Four corner pieces carry a printer's heated glass bed, each on one M3 levelling screw with a hexagon head (5.5 mm across flats, 2 mm high) that is raised and lowered by a nut from below. With the screw's axis as datum, the 3 mm pane's edges lie 2.5 mm outside it both ways, its corner is cut by 14 mm, and its underside is 3.5 mm above the carriage. A spring 8 mm across and 3.3 mm high stands on the carriage round the screw and pushes up with about 19 N; the print adds up to 10 N. A clip 10 mm wide, with a 4.8 mm mouth and 5 mm legs, grips pane and corner piece together, 18.5 mm along one edge. The heater, at up to 100 °C, begins 4.5 mm inside the axis, its corner cut by 21 mm. The piece may not rise above the glass. Yearly need: 400.

The heater's 100 °C rules out PETG and ABS, which soften near or below it. Sintered PA12 keeps its shape there, needs no mould for 400 pieces a year, and allows pockets from both sides.

The glass rests on a 2 mm ledge. With the 3 mm pane that makes 5 mm, so the 4.8 mm clip is sprung open by 0.2 mm. The ledge reaches 27 mm along both edges of the pane and gives the clip its place on either. Its inner edge runs diagonally, 1.4 mm short of the heater's cut corner.

Outside the cut corner a boss rises level with the glass. Its diagonal wall stops the pane from sliding and turning, with about 0.14 mm of play. A hexagonal pocket 2 mm deep sinks the screw's head flush and keeps it from turning. From below, an 8.4 mm recess 1.8 mm deep centres the spring. That leaves 1.2 mm of material under the head.

CAD program (FreeCAD, mm):

```python
"""Bed corner. About its levelling screw, whose head it keeps from turning. The glass lies on the ledge, its cut corner against the wall."""

import math

import FreeCAD as App
import Part
from FreeCAD import Vector

M3_HOLE = 3.4
NUTS = {2: (4, 1.6), 3: (5.5, 2.4), 4: (7, 3.2), 5: (8, 4.7), 8: (13, 6.8)}  # ISO 4032: across flats, height
HEX_HEADS = {3: 2, 8: 5.3}  # ISO 4017: height
BED_Z = 76
BED_HOLES = 209
GLASS, GLASS_T, GLASS_CORNER, GLASS_GAP = 214, 3, 14, 3.5
CORNER_OUT, CORNER_CHAMFER, CORNER_ARM, CORNER_ARM_W, CORNER_LEDGE, CORNER_PLAY = 5.5, 3, 27, 6, 2, 0.2
BED_SPRING_D = 8
BED_SPRING_L = 3.3
CORNER_Z = BED_Z + GLASS_GAP - CORNER_LEDGE


def outline(*points, z=0):
    """A polygon through the points, whichever way round they run."""
    corners = [Vector(x, y, z) for x, y in points]
    return Part.Face(Part.makePolygon(corners + corners[:1]))


edge = (GLASS - BED_HOLES) / 2
wall = edge - GLASS_CORNER + CORNER_PLAY
boss = ((edge, wall), (CORNER_OUT, wall + CORNER_CHAMFER), (CORNER_OUT, CORNER_OUT - CORNER_CHAMFER))
ledge = ((edge - CORNER_ARM_W, edge - CORNER_ARM), (edge, edge - CORNER_ARM), *boss)
height = CORNER_LEDGE + GLASS_T

lower, upper = [
    outline(*half, *[(y, x) for x, y in half[::-1]]).extrude(Vector(0, 0, h))
    for half, h in ((ledge, CORNER_LEDGE), (boss, height))
]
corner = lower.fuse(upper).removeSplitter()

hole = Part.makeCylinder(M3_HOLE / 2, height)
spring = Part.makeCylinder(BED_SPRING_D / 2 + CORNER_PLAY, BED_Z + BED_SPRING_L - CORNER_Z)
head_r = (NUTS[3][0] + CORNER_PLAY) / 2 / math.cos(math.pi / 6)
hexagon = [(head_r * math.cos(i * math.pi / 3), head_r * math.sin(i * math.pi / 3)) for i in range(6)]
head = outline(*hexagon, z=height - HEX_HEADS[3]).extrude(Vector(0, 0, HEX_HEADS[3]))
corner = corner.cut(hole).cut(spring).cut(head).removeSplitter()

result = corner
Part.show(result)
```
